Two propeller blades turn on posts that stand up from a hub. The top ends of the posts need tying together, so that each post is held at both ends against the blade's pull.

- Posts: three of 7.9 mm on one line, at the centre and 26 mm to either side. All end 9.2 mm above the hub's plate.
- The outer two are tapped M4. Only they may set the part's position.
- The washers and blade on each outer post fill 8.2 mm above the plate, and this part must close that space exactly.
- The hub's own two screws, with 6.7 mm heads, lie 9.5 mm either side of the centre. A fitter must be able to take them out with this part in place.
- Share of the pull: 0.6 kN outward at each outer post, at 5,700 rpm.
- The hub below is 70 × 18 mm.
- Quantity: 800 a year, for outdoor use.

The strap is a flat tie, so it starts as a laser-cut blank of 3 mm 7075-T6, 70 × 18 mm like the hub. Laser edges are not accurate enough to locate posts, so seats and screw holes are bored afterwards in one set-up. The finished strap is anodised, because bare 7075 corrodes outdoors.

The outer seats are 8 mm wide and 1 mm deep. They take the post tops with 0.1 mm of play, and their floors land on the posts when the strap is 8.2 mm above the plate. The middle seat is 8.4 mm wide: it rests on its post without fighting the other two for position. All three places have a 4.3 mm hole.

Two windows, 12 × 7 mm, lie between the posts. Their inner ends are centred on the hub's screws, so the 6.7 mm heads pass and the propeller comes off whole. The windows are also the weakest section: 11 × 3 mm carries 0.6 kN at about 18 MPa on average. The posts push only on the lowest 1 mm, so the pull runs about 1 mm below mid-thickness, and bending can add 36 MPa. The total of about 55 MPa is still far below the 500 MPa or so at which 7075-T6 yields.

The part in build123d (millimetres):

```python
"""Hub strap. Two bored seats take the tops of the pivots, so that it shares the blades' pull with the hub; it only rests on the middle post.
z = 0 is the strap's underside, 8.2 mm above the hub's plate; the seats open downward."""

from build123d import *

M4_CLEAR = 4.3
HUB_L = 70
HUB_W = 18
PIVOT_R = 26
PIVOT_D = 8
STRAP_T = 3
STRAP_SEAT = 1
STRAP_RELIEF = 8.4  # the middle post's seat is wide, so that the two pivots alone locate the strap
UP = (Align.CENTER, Align.CENTER, Align.MIN)
HUB_POSTS = [(-PIVOT_R, 0), (0, 0), (PIVOT_R, 0)]


def strap_blank():
    with BuildPart() as blank:
        with BuildSketch():
            SlotOverall(HUB_L, HUB_W)
            with Locations((PIVOT_R / 2 - 1, 0), (1 - PIVOT_R / 2, 0)):
                SlotOverall(12, 7, mode=Mode.SUBTRACT)
        extrude(amount=STRAP_T)
    return blank.part


with BuildPart() as strap:
    add(strap_blank())
    with Locations(*HUB_POSTS):
        Cylinder(M4_CLEAR / 2, STRAP_T, align=UP, mode=Mode.SUBTRACT)
    with Locations(*HUB_POSTS[0::2]):
        Cylinder(PIVOT_D / 2, STRAP_SEAT, align=UP, mode=Mode.SUBTRACT)
    Cylinder(STRAP_RELIEF / 2, STRAP_SEAT, align=UP, mode=Mode.SUBTRACT)

result = strap.part
```
